Six upright posts carry the table of a laboratory dispenser, 90 a year. Measured from its lower end, each takes the M8 stud of a levelling foot, 30 mm long, at 0, and an M8 bolt from the top rail at 765 mm; two cross rails, 45 mm square, butt against its inner face with their middles at 130 and 642.4 mm, each pulled up by one M8 bolt that passes through the post. Thin panels are hung on its outer faces at heights that the fitter may shift. The loaded table weighs 4.2 kN and may rock on two feet, so one post must bear 2.1 kN in a damp room.

The post needs threads in both ends, two cross bolts and somewhere to hang panels at any height. Slotted 45 mm aluminium profile gives all of that from a saw cut: the core takes the end threads, and the slots take nuts for the panels.

The core is opened for M8 to a depth of 36 mm at both ends, which swallows the foot's 30 mm stud. Each cross bolt has a 9 mm way through the post. A 14 mm bore, 5.5 mm deep, lets the head past the slot's lips so that it bears on the slot's floor and stays below the panel.

Load hardly matters. About 640 mm² of section is left at a bolt way, so 2.1 kN gives 3.3 MPa. The anodised skin suits the damp. The post is too long to tumble, so the edges of its sawn ends are broken by 0.2 mm by hand.

CAD program (CadQuery, mm):

```python
"""Post."""

import cadquery as cq

PANEL = 1.52
THICK = 6.35
EDGE_BREAK = 0.2  # on cut edges that a hand meets, where the piece is too long for the tumbler
P = 45
HALF = P / 2
SLOT, LIP, SLOT_DEPTH, CORE = 10, 4.5, 13.5, 6.8
DECK_Z, TOP_Z = 800, 870  # heights above the floor
POST_Z = 60  # levelling feet
POST_L = TOP_Z - P - POST_Z
BAR_H = 22.225
STIR_Z = DECK_Z - PANEL - BAR_H
BEARER_Z = (190, STIR_Z - THICK - P - HALF)
THREAD = {3: (0.5, 3.4, 5.5, 2.5), 4: (0.7, 4.5, 7, 3), 5: (0.8, 5.5, 8.5, 4), 6: (1, 6.6, 10, 5), 8: (1.25, 9, 13, 6)}


def break_ends(bar, size):
    """Chamfers both sawn ends of a bar or profile."""
    return bar.faces("|Z").edges().chamfer(size)


def profile(length):
    """45 x 45."""
    half_slot = [(HALF + 1, SLOT / 2), (HALF - LIP, SLOT / 2), (HALF - LIP, 11.5), (13, 11.5), (HALF - SLOT_DEPTH, 7.5)]
    slot = (
        cq.Workplane("XY")
        .polyline([(a, -b) for a, b in half_slot] + half_slot[::-1])
        .close()
        .extrude(length)
    )
    core = cq.Workplane("XY").circle(CORE / 2).extrude(length)
    corners = (
        cq.Workplane("XY")
        .rarray(34, 34, 2, 2)
        .rect(8, 8)
        .extrude(length)
        .edges("|Z")
        .fillet(1.5)
    )
    bar = cq.Workplane("XY").rect(P, P).extrude(length).edges("|Z").fillet(3)
    for angle in (0, 90, 180, 270):
        bar = bar.cut(slot.rotate((0, 0, 0), (0, 0, 1), angle))
    return bar.cut(core).cut(corners)


def bolt_way(bar, heights):
    """A bolt across a profile: its head passes the lips and bears on the slot's floor."""
    return (
        bar.copyWorkplane(cq.Workplane("YZ", origin=(HALF, 0, 0)))
        .pushPoints([(0, z) for z in heights])
        .cboreHole(THREAD[8][1], 14, LIP + 1, depth=P)
    )


def end_threads(bar, depth=24):
    for end in ("<Z", ">Z"):
        bar = bar.faces(end).workplane(origin=(0, 0, 0)).hole(8, depth)
    return bar


edge_break = EDGE_BREAK

post = profile(POST_L)
post = break_ends(post, edge_break)
post = end_threads(post, depth=36)
post = bolt_way(post, [z - POST_Z for z in BEARER_Z])

result = post
```
